A cassette of wafers is pushed through this part into a spinning cage. The part ties together the front ends of the cage's lengthwise supports and takes their outward pull at 3,000 rpm.

Requirements, measured from the rotor axis:
- The supports are 316L. Their ends meet its rear face and run out to 101.4 mm. The shortest pair ends at 93.5 mm and needs at least 6.5 mm of seat.
- The cassette's feet pass 64 mm below the axis and need 103 mm of clear width there.
- Gloved hands and plastic cassettes brush past it.
- Mass 550 g at most.
- A fine balance correction of about 17 g mm is taken out at 315 degrees, on the rear face.
- It is wetted by deionised water with acid traces, and dried at 80 °C.
- 150 a year.

Two numbers bound the opening. The feet need a radius of √(51.5² + 64²) = 82.1 mm, and the shortest supports need the metal to start by 87 mm. A 172 mm opening, 86 mm in radius, meets both and leaves those supports 7.1 mm of seat beyond its broken edge. The outside is 203.2 mm, just beyond the longest supports.

A plain flat ring does the job, in the same 316L as the supports, so that the welds join like metals. It is laser cut and then turned, with light cuts because the ring is slender. At 6.4 mm thick it weighs 470 g; 8 mm would weigh 590 g and break the limit.

All four circular edges are broken by 0.4 mm for gloves and cassettes. The balance correction is a 6 mm drill spot, barely deeper than the drill's point, at (66, −66) on the rear face.

CAD program (FreeCAD, mm):

```python
"""Front ring. The rotor axis is Z and the rear face lies on z = 0.

+Y points down, towards the cassette's feet; angles run from +X towards +Y.
"""

from math import radians, tan

import FreeCAD as App
import Part
from FreeCAD import Vector

ROTOR_D = 203.2
DISC_T = 6.4
OPENING_D = 172
EDGE_BREAK = 0.4
SPOT_D, SPOT_DEPTH, SPOT_AT = 6, 0.2, (66, -66)  # a drilled balance spot in the rear face
DRILL_POINT = 118


def disc(bore_d):
    ring = Part.makeCylinder(ROTOR_D / 2, DISC_T).cut(Part.makeCylinder(bore_d / 2, DISC_T))
    rims = [e for e in ring.Edges if isinstance(e.Curve, Part.Circle)]
    return ring.makeChamfer(EDGE_BREAK, rims)


def drilling(d, depth):
    """What a drill takes out, from z = 0 up to its point."""
    point = d / 2 / tan(radians(DRILL_POINT / 2))
    profile = Part.makePolygon([
        Vector(0, 0, 0),
        Vector(d / 2, 0, 0),
        Vector(d / 2, 0, depth),
        Vector(0, 0, depth + point),
        Vector(0, 0, 0),
    ])
    return Part.Face(profile).revolve(Vector(0, 0, 0), Vector(0, 0, 1), 360)


spot = drilling(SPOT_D, SPOT_DEPTH)
result = disc(OPENING_D).cut(spot.translated(Vector(*SPOT_AT, 0)))
Part.show(result)
```
